The return grille of an air shower lifts off without tools each month for a filter change. Air that slips in round its edge misses the prefilter, so the edge needs a seal.

- Grille: 718 mm wide, 535 mm high, 1.2 mm sheet. Heights below are from its lower edge, widths from its centreline.
- Seat, 2 mm behind the grille when shut: below, up to 21 mm high; above, from 511 mm; at the sides, flat from 330 to 356 mm out.
- Closing force: the grille hangs on two 45° cleats, so its 41 N weight draws the lower edge inward with about 41 N. One latch pulls in the middle near the top.
- The cleats' feet start 24 mm up.
- Suction behind the grille is about 40 Pa.
- Dusty room air, -5 to 45 °C, up to 85% humidity.
- The seal comes off with the grille. 600 a year.

Little force is available to close this grille, so the seal has to be soft and narrow.

I use closed-cell foam of about 15 kPa, 3 mm thick for the 2 mm gap. The frame measures 716 x 529 mm, with bars 12 mm wide at the sides and 8 mm above and below. That is 23,800 mm², and a full squeeze takes 23,800 × 0.015 = 360 N. Bars twice as wide would need about twice that.

Even so, the lower half wants about 180 N and the cleats give 41 N. The lower edge may therefore stand up to 1 mm out, with the foam touching but hardly squeezed. Against 40 Pa of suction I accept that.

The lower bar lies 3 to 11 mm above the grille's edge, on the seat and below the cleats. The upper bar lies at 524 to 532 mm.

The frame is cut in one piece with a rule die and stuck to the grille, so it lifts off with it.

CAD program (build123d, mm):

```python
"""Grille gasket. The origin lies on the grille's back, on its centreline and 267.5 mm above its lower edge; Y points up, Z toward the seat."""

from collections import namedtuple
from functools import reduce
from itertools import product as combinations
from operator import mul
from build123d import *

FLOOR = 30
BAY = 360
PANEL_GAP = 1
PANEL_FOAM = 3
FOAM_R = 3
FOAM_HOLE = 10
LOW_SEAM = 567
PANEL_W = 2 * (BAY - PANEL_GAP)
GRILLE = (FLOOR + PANEL_GAP, LOW_SEAM - PANEL_GAP)
Foam = namedtuple("Foam", "side end margin")  # a panel's gasket: its widths, and how far it keeps from the upper and lower edge
GRILLE_FOAM = Foam(12, 8, 3)


def spots(points, z=0):
    return [Pos(x, y, z) for x, y in points]


def places(*levels):
    """Every chain of one location from each level; a level is a location or a list of them."""
    return [reduce(mul, chain) for chain in combinations(*(v if isinstance(v, list) else [v] for v in levels))]


SAME = Pos()
CUT = Mode.SUBTRACT


def holes(frame, points, d, depth=4):
    """Round holes at points of a frame, reaching depth to either side of it."""
    with Locations(*places(frame, spots(points))):
        Cylinder(d / 2, 2 * depth, mode=CUT)


def window(frame, size, radius, depth=4):
    with BuildSketch(Plane(frame)) as opening:
        RectangleRounded(*size, radius)
    extrude(opening.sketch, depth, both=True, mode=CUT)


def flat(size, t, radius, points=(), d=0):
    """A flat plate with round corners and like holes."""
    with BuildPart() as plate:
        with BuildSketch():
            RectangleRounded(*size, radius)
        extrude(amount=t)
        if points:
            holes(SAME, points, d, t)
    return plate.part


def gasket(size, border, t, points=()):
    with BuildPart() as foam:
        add(flat(size, t, FOAM_R, points, FOAM_HOLE))
        window(SAME, (size[0] - 2 * border[0], size[1] - 2 * border[1]), FOAM_R, t)
    return foam.part


def middle(span):
    return sum(span) / 2


def on_panel(span, points):
    return [(y, z - middle(span)) for y, z, *_ in points]


span = GRILLE
foam = GRILLE_FOAM
screws = ()

size = (PANEL_W - 2 * PANEL_GAP, span[1] - span[0] - 2 * foam.margin)

result = gasket(size, (foam.side, foam.end), PANEL_FOAM, on_panel(span, screws))
```
